Please design the window for the right rear lamp of a mobile machine, 40 a year. It must glow red, and its surface has to carry on that of the 3 mm cover around it, which leans forward by 12°, bends round a corner of 125 mm radius, and rounds over by a shoulder of 100 mm radius into a crowned roof that rises forward at 44°. The whole window lies on that shoulder.

From the machine's middle and the floor, the opening runs from 128 to 230 mm outward and from z = 212 to z = 236. Its lower corners have a radius of 10 mm; its upper side is open and straight, because a hatch begins there.

The window also carries the lamp board: 50 × 16 mm, two holes 40 mm apart, centred 168 mm out at z = 224. The board's rear face stands 522 mm behind the column's axis. The only loads are wiping and the board's few grams.

The piece is a small, doubly curved, see-through shell. A clear mould for 40 a year would never pay, so it is printed in red clear resin, which colours the light without a filter or paint.

The shell is 3 mm thick like the cover, so both faces run through. It is 0.1 mm smaller than the opening at the sides and bottom, which gives a close fit for bonding. The top is cut straight at z = 236 under the hatch.

Two 6 mm posts grow from the inside to the board's plane, 40 mm apart. They stop within the wall, so they do not show as bumps outside. Each has a 1.7 mm pilot hole, 7 mm deep, for a 2.2 mm tapping screw. The board therefore needs no bracket of its own, and lamp and window go into the cover as one unit.

The part in CadQuery (millimetres):

```python
"""Right tail lens."""

import math
import cadquery as cq

WALL = 3
LEAN = 3
SLOPE = math.tan(math.radians(LEAN))
LAMP_HOLES = 20
HOOD_LOW = 121
HOOD_HALF = 267
HOOD_REAR = -580
HOOD_CROWN, HOOD_SHOULDER, HOOD_REAR_LEAN = 720, 100, 12
HOOD_RIDGE = [(-680, 128), (-252, 541, 330), (-10, 541, 800), (200, 505)]
HATCH_LOW = 236
TAIL_LENS, TAIL_LAMP = (128, 230, 212), (-522, 168, 224)


def hood_plan(height, inset):
    rise = height - HOOD_LOW
    rear = HOOD_REAR + rise * math.tan(math.radians(HOOD_REAR_LEAN)) + inset
    half = HOOD_HALF - rise * SLOPE - inset
    front, radius = 170 - inset, 125 - inset
    nip = radius * (1 - math.sqrt(0.5))
    return (
        cq.Workplane("XY", origin=(0, 0, height))
        .moveTo(rear, half - radius)
        .threePointArc((rear + nip, half - nip), (rear + radius, half))
        .lineTo(front, half)
        .lineTo(front, -half)
        .lineTo(rear + radius, -half)
        .threePointArc((rear + nip, -half + nip), (rear, -half + radius))
        .close()
        .val()
    )


def hood_ridge():
    """The crown's path, with its two knees rounded."""
    (x0, z0), (x1, z1, r1), (x2, z2, r2), (x3, z3) = HOOD_RIDGE
    climb = math.atan2(z1 - z0, x1 - x0)
    fall = math.atan2(z2 - z3, x3 - x2)
    leg1, leg2 = r1 * math.tan(climb / 2), r2 * math.tan(fall / 2)
    return (
        cq.Workplane("XZ")
        .moveTo(x0, z0)
        .lineTo(x1 - leg1 * math.cos(climb), z1 - leg1 * math.sin(climb))
        .tangentArcPoint((x1 + leg1, z1), relative=False)
        .lineTo(x2 - leg2, z2)
        .tangentArcPoint((x2 + leg2 * math.cos(fall), z2 - leg2 * math.sin(fall)), relative=False)
        .lineTo(x3, z3)
        .wire()
    )


def on_shoulder(edge):
    centre = edge.Center()
    return (
        edge.BoundingBox().zmin > 150
        and centre.x < 169
        and (abs(centre.y) > 150 or centre.x < -480)
    )


def dome_skin(inset):
    (x0, z0), (x1, z1) = HOOD_RIDGE[0], HOOD_RIDGE[1][:2]
    start = cq.Plane(origin=(x0, 0, z0), xDir=(0, 1, 0), normal=(x1 - x0, 0, z1 - z0))
    side = math.sqrt((HOOD_CROWN - inset) ** 2 - 320**2) - HOOD_CROWN
    crown = (
        cq.Workplane(start)
        .moveTo(-320, -300)
        .lineTo(320, -300)
        .lineTo(320, side)
        .threePointArc((0, -inset), (-320, side))
        .close()
        .sweep(hood_ridge())
    )
    core = (
        cq.Workplane("XZ")
        .polyline([(-560, 60), (-200, 380), (190, 380), (190, 60)])
        .close()
        .extrude(300, both=True)
    )
    walls = cq.Solid.makeLoft([hood_plan(100, inset), hood_plan(600, inset)], True)
    return (
        crown.union(core)
        .intersect(cq.Workplane(obj=walls))
        .edges()
        .filter(on_shoulder)
        .fillet(HOOD_SHOULDER - inset)
    )


def make_left_tail_lens():
    x, y, z = TAIL_LAMP
    y0, y1, z0 = TAIL_LENS
    spots = [(y - LAMP_HOLES, z), (y + LAMP_HOLES, z)]

    window = (
        cq.Workplane("XY", origin=(-700, y0 + 0.1, z0 + 0.1))
        .box(300, y1 - y0 - 0.2, HATCH_LOW - z0 - 0.1, centered=False)
        .edges("|X and <Z")
        .fillet(9.9)
    )
    lens = window.intersect(dome_skin(0)).cut(dome_skin(WALL))

    pins = (
        cq.Workplane("YZ", origin=(-600, 0, 0))
        .pushPoints(spots)
        .circle(3)
        .extrude(x + 600)
        .intersect(dome_skin(WALL / 2))
    )
    holes = (
        cq.Workplane("YZ", origin=(x - 7, 0, 0))
        .pushPoints(spots)
        .circle(1.7 / 2)
        .extrude(7)
    )
    return lens.union(pins).cut(holes)


result = make_left_tail_lens().mirror("XZ")
```
